- Passes a spring's push to the rubber face of an air valve, and keeps the rubber's rim from spreading.
- Rubber: 28.4 mm across, 5.5 mm high, lower corner rounded 1.2 mm. Its top seals and must stand free by at least 0.8 mm. Depths count from that top.
- A 20 mm sleeve runs down through the middle.
- Spring below: 27.4 mm outside, 1.7 mm wire, up to 47 N.
- With the valve open, a fixed bush of 23.3 mm outside diameter stands 7.1 mm down; don't touch it.
- The surrounding bore is at least 37 mm, and supply air flows through the space between.
- Damp air, -40 to +80 °C.
- Wanted: 100,000 a year.

A thin cup does both jobs. Drawing steel DC01, 0.6 mm thick, is blanked, drawn in one stroke and pierced, then zinc plated against damp.

The inside is 28.4 mm, so the wall backs the rubber's rim. The inner corner is 1.2 mm, two thicknesses, which draws without tearing and matches the rubber. The cup is 5 mm high and its rim ends 1.1 mm under the sealing surface, clear of the seat.

The floor's underside lies 5.5 + 0.6 = 6.1 mm down, 1 mm above the bush when the valve is open. The floor is flat out to a radius of 13 mm; the spring's wire is centred at 12.85 mm, so it bears on the flat. The 20.5 mm hole leaves 0.25 mm a side round the sleeve. At 29.6 mm outside, the cup leaves at least 3.7 mm all round for the air.

CAD program (OpenSCAD, mm):

```openscad
// Face retainer. The valve spring's upper seat; it also backs the rubber's rim.
// The floor's underside lies on z = 0, and the rubber's top at z = 6.1

$fn = 96;

FACE_R = 14.2;
CUP_T = 0.6;
CUP_H = 5;
CUP_ROUND = 1.2;
CUP_HOLE = 20.5;

// Points of an arc about c, from angle a to angle b
function arc(c, r, a, b, n = $fn / 4) =
    [for (i = [0 : n]) let (t = a + (b - a) * i / n) c + r * [cos(t), sin(t)]];

module cup() {
    corner = [FACE_R - CUP_ROUND, CUP_T + CUP_ROUND];

    rotate_extrude()
        polygon(concat(
            [[CUP_HOLE / 2, 0]],
            arc(corner, CUP_ROUND + CUP_T, -90, 0),
            [[FACE_R + CUP_T, CUP_H], [FACE_R, CUP_H]],
            arc(corner, CUP_ROUND, 0, -90),
            [[CUP_HOLE / 2, CUP_T]]
        ));
}

cup();
```
